Grippers bolt to the last turning piece of a palletizing arm, which carries 180 kg and passes on up to 1000 N m. The tool face, our datum, follows ISO 9409-1-125-6-M10: pilot 80 H7, six M10 and a 10 mm dowel on a 125 circle. Behind it, 34 mm from that face, lies a 162 mm output disc with a 60 mm spigot 5 long. Twelve M8 screws on a 100 circle must go through that 11 mm disc into the reducer, and a 6 mm dowel sits at radius 50, midway between two of them. A fixed mark stands 88 mm from the axis, at zero diametrically opposite that dowel, from 21 mm above the tool face upward; a 5 mm pin through it, 27 above the face, must lock the zero position. Yearly need: 300, for dusty, splashed plants.

Two screw patterns meet here, one for the gripper and one for the reducer, and both must be reached from the tool side. The M8 heads therefore sink 20 mm deep, clear of the gripper, with 14 mm of metal below them. The two circles are offset by 15°, which leaves about 6.7 mm of wall between an M8 counterbore and an M10 thread.

At peak torque each of the twelve screws would see 1000 / (12 x 0.05) = 1.7 kN sideways, before counting friction.

The rim swells to 174 mm below the fixed mark and tapers to 164 at the disc. Beside the mark's lower end it leaves 2.3 mm. A reamed 5 mm hole in the taper takes the zero pin.

It is turned from C45, so the 80 pilot and 60 bore share an axis, then drilled and blackened, which adds hardly any thickness to the fits.

The model, in CadQuery:

```python
"""Tool flange."""

import math
import cadquery as cq

FLANGE_DOWN = 232                       # wrist pivot to tool face
CLEAR = {8: 9}                          # ISO 273 medium
HEAD_ROOM = {8: 15}                     # DIN 974 counterbores
REDUCER_BACK, REDUCER_THICK = 10, 12    # RV-42N class
CUP_LOW = -90
ADAPTER_H = 75


def point_of(d):
    """Length of a drill's point: carbide drills, and high-speed steel above 25 mm."""
    return d / 2 / math.tan(math.radians((140 if d <= 25 else 118) / 2))


def reamed(on, d, depth):
    """The room that a reamed hole's tools clear, down from the plane."""
    core, deep = d / 2 - 0.1, depth + 0.5
    room = (
        cq.Workplane("XZ")
        .polyline([
            (0, -deep - point_of(2 * core)), (core, -deep), (core, -depth),
            (d / 2, -depth), (d / 2, -0.5), (d / 2 + 0.5, 0), (0, 0),
        ])
        .close()
        .revolve(360, (0, 0, 0), (0, 1, 0))
    )
    return cq.Workplane(obj=room.val().moved(cq.Location(on)))


MARK_PIN = (5, 40)
J4_OUTPUT = CUP_LOW - ADAPTER_H - REDUCER_BACK - REDUCER_THICK
DISC_T, DISC_D, FLANGE_D, FLANGE_BAND = 11, 162, 174, 17
FLANGE_T = FLANGE_DOWN + J4_OUTPUT - DISC_T
EDGE = 1

# Half section (radius, z)
TOOL_FLANGE = [
    (80 - EDGE, 0),
    (80, EDGE),
    (80, 2),
    (FLANGE_D / 2, 8),
    (FLANGE_D / 2, FLANGE_BAND),
    (DISC_D / 2 + 1, FLANGE_T - 2),
    (DISC_D / 2 + 1, FLANGE_T - EDGE),
    (DISC_D / 2 + 1 - EDGE, FLANGE_T),
    (30 + EDGE, FLANGE_T),
    (30, FLANGE_T - EDGE),
    (30, 10),
    (40, 10),
    (40, EDGE),
    (40 + EDGE, 0),
]

piece = cq.Workplane("XZ").polyline(TOOL_FLANGE).close().revolve(360, (0, 0, 0), (0, 1, 0))

# reducer screws
piece = (
    piece.faces("<Z").workplane(origin=(0, 0, 0))
    .polarArray(50, 15, 360, 12)
    .cboreHole(CLEAR[8], HEAD_ROOM[8], 20)
)

# tool screws
piece = (
    piece.faces("<Z").workplane(origin=(0, 0, 0))
    .polarArray(62.5, 30, 360, 6)
    .hole(10)
)

# tool dowel
piece = piece.cut(reamed(cq.Plane((-62.5, 0, 0), (1, 0, 0), (0, 0, -1)), 10, 12))

# the dowel clocks flange and disc on the reducer
piece = piece.cut(reamed(cq.Plane((50, 0, FLANGE_T), (1, 0, 0), (0, 0, 1)), 6, 10))

# mastering hole
MARK_Z = FLANGE_DOWN + CUP_LOW - ADAPTER_H - MARK_PIN[1]
piece = piece.cut(reamed(cq.Plane((-DISC_D / 2 - 4, 0, MARK_Z), (0, 1, 0), (-1, 0, 0)), MARK_PIN[0], 12))

result = piece
```
